A guide roller on the tail of a sliding arm, in a lathe steady rest, turns on this pin. Datum: middle of the roller, z away from the arm.

- Roller: bore 12, 15 wide; its inner ring is 25 mm across, with a 2 mm grease hole at the datum.
- The ring stands on the arm at z −7.5. Below that the arm has an 11.96 mm hole, which is countersunk 0.5 mm deep under the ring and opens at z −21.7 into a grease channel.
- A track floor lies at z 9.5 and must not be touched.
- The track pushes the roller sideways with 6.4 kN, centred 2 mm above the datum.
- The inner ring must not lift off, and grease must get from the channel to the ring.
- 400 a year.

The pin is held at one end only, so bending sets the material. The lever from the bottom of the hole's countersink is 10 mm: 6,400 × 10 = 64 N·m, or about 380 MPa on a 12 mm section with a 3 mm bore. That calls for 42CrMo4, turned, hardened and ground.

At 11.99 mm the shank slips into the roller's bore but presses into the arm with 0.03 mm of interference, over 12.5 mm between the countersink and the foot's chamfer. It needs no nut, for which the track leaves no room. An 18 mm head, only 1.5 thick, keeps the inner ring down and ends 0.5 mm short of the track floor.

The foot stops just above the channel. From there a 3 mm hole runs up the middle to a 2 mm cross hole, which opens into a ring groove at the datum. The groove feeds the roller's grease hole whichever way the ring is turned.

The model, in FreeCAD:

```python
"""Cam pin. The cam roller's middle is z = 0."""

import math
import FreeCAD as App
import Part
from FreeCAD import Vector

LEAD_IN = 0.5
WAY_D = 3  # of the oil and grease ways
RACE_HOLE = 2
AXLE_RELIEF_W = 1.3
CAM_BORE = 12
CAM_W = 15
CAM_PIN_D = CAM_BORE - 0.01
CAM_WAY_L = 23
CAM_PIN_L, CAM_HEAD_D, CAM_HEAD_T, CAM_GROOVE_D, CAM_GROOVE_W = 28.5, 18, 1.5, 11.2, 3


def ring_groove(groove_d, open_d, width, z):
    base = Vector(0, 0, z - width / 2)
    ring = Part.makeCylinder(open_d / 2, width, base)
    return ring.cut(Part.makeCylinder(groove_d / 2, width, base))


shoulder = CAM_W / 2
foot = shoulder - CAM_PIN_L

head = Part.makeCylinder(CAM_HEAD_D / 2, CAM_HEAD_T, Vector(0, 0, shoulder))
pin = Part.makeCylinder(CAM_PIN_D / 2, CAM_PIN_L, Vector(0, 0, foot))
pin = pin.makeChamfer(LEAD_IN, [e for e in pin.Edges if abs(e.CenterOfMass.z - foot) < 1e-3])
pin = pin.fuse(head).removeSplitter()
pin = pin.cut(ring_groove(CAM_GROOVE_D, CAM_HEAD_D, AXLE_RELIEF_W, shoulder - AXLE_RELIEF_W / 2))

# Grease way from the foot to the inner ring
pin = pin.cut(ring_groove(CAM_GROOVE_D, CAM_HEAD_D, CAM_GROOVE_W, 0))
way = Part.makeCylinder(WAY_D / 2, CAM_WAY_L, Vector(0, 0, foot))
point = Part.makeCone(WAY_D / 2, 0, WAY_D / 2 / math.tan(math.radians(140 / 2)), Vector(0, 0, foot + CAM_WAY_L))
pin = pin.cut(way.fuse(point))
outlet = Part.makeCylinder(RACE_HOLE / 2, CAM_HEAD_D / 2, Vector(0, 0, 0), Vector(1, 0, 0))
pin = pin.cut(outlet)

result = pin.removeSplitter()
Part.show(result)
```
